The deck of a pallet lift table is a 4 mm steel pan on a welded underframe. This part supports one long edge of the pan.

- It fits between two end tubes, 2112 mm apart. From the end tube at the pivot end, a cross tube meets its inner face between 211 and 251 mm.
- Above it is the deck sheet, and outside it the pan's skirt. The fold between them has an inner radius of 4 mm.
- The skirt ends 62 mm below the sheet's underside, and nothing may show beneath it.
- Its share of an evenly spread 1000 kg is 1.2 kN. Under 1500 kg, when it carries 1.8 kN, it must take no permanent set. Cross tube and far end tube are its supports.
- At the pivot end, 400 kg may bear on the deck's edge in line with it, 255 mm from the cross tube.
- The table works indoors in dry, dusty air.
- We need 600 a year.

This is a long beam that has to hide behind a skirt. I chose S235 rectangular tube, 60 mm high, 40 mm wide and 3 mm thick, sawn square to 2112 mm.

The 60 mm height uses nearly all of the 62 mm behind the skirt. The free span from the cross tube to the far end tube is 2112 − 251 = 1861 mm. Under the overload the bending moment is 1.8 × 1.861 / 8 = 0.42 kN m. With a section modulus of about 8.5 cm³ that gives 50 N/mm². The edge load gives 3.92 × 0.255 = 1.0 kN m at the cross tube, or 118 N/mm², half the yield.

The tube's outer corners have a 6 mm radius. They clear the fold's 4 mm, so the tube can lie against both sheet and skirt.

Both ends are welded shut against the end tubes. A 4 mm hole in the middle of the underside lets the heated air out, which would otherwise blow through the last weld.

The part in OpenSCAD (millimetres):

```openscad
// Side tube.

$fn = 96;

SIDES = [-1, 1];  // pivot end, far end
WELD_VENT = 4;  // in each tube that is welded shut
DECK_L = 2200;
DECK_T = 4;
DECK_X = -122;
FRAME_TUBE = [40, 60, 3];  // wide, high, wall
END_TUBE_X = [for (s = SIDES) DECK_X + s * (DECK_L / 2 - DECK_T - FRAME_TUBE[0] / 2)];
SIDE_TUBE_L = END_TUBE_X[1] - END_TUBE_X[0] - FRAME_TUBE[0];

module rounded_rectangle(wide, high, r) {
    offset(r = r)
        square([wide - 2 * r, high - 2 * r], center = true);
}

module tube_section(wide, high, wall) {
    difference() {
        rounded_rectangle(wide, high, 2 * wall);
        rounded_rectangle(wide - 2 * wall, high - 2 * wall, wall);
    }
}

// A sawn hollow section along y.
module box_tube(size, length) {
    rotate([90, 0, 0])
        linear_extrude(height = length, center = true)
            tube_section(size[0], size[1], size[2]);
}

module side_tube(size, length) {
    high = size[1];
    wall = size[2];
    difference() {
        box_tube(size, length);
        // vent through the lower wall
        translate([0, 0, -high / 2])
            cylinder(h = 4 * wall, r = WELD_VENT / 2, center = true);
    }
}

side_tube(FRAME_TUBE, SIDE_TUBE_L);
```
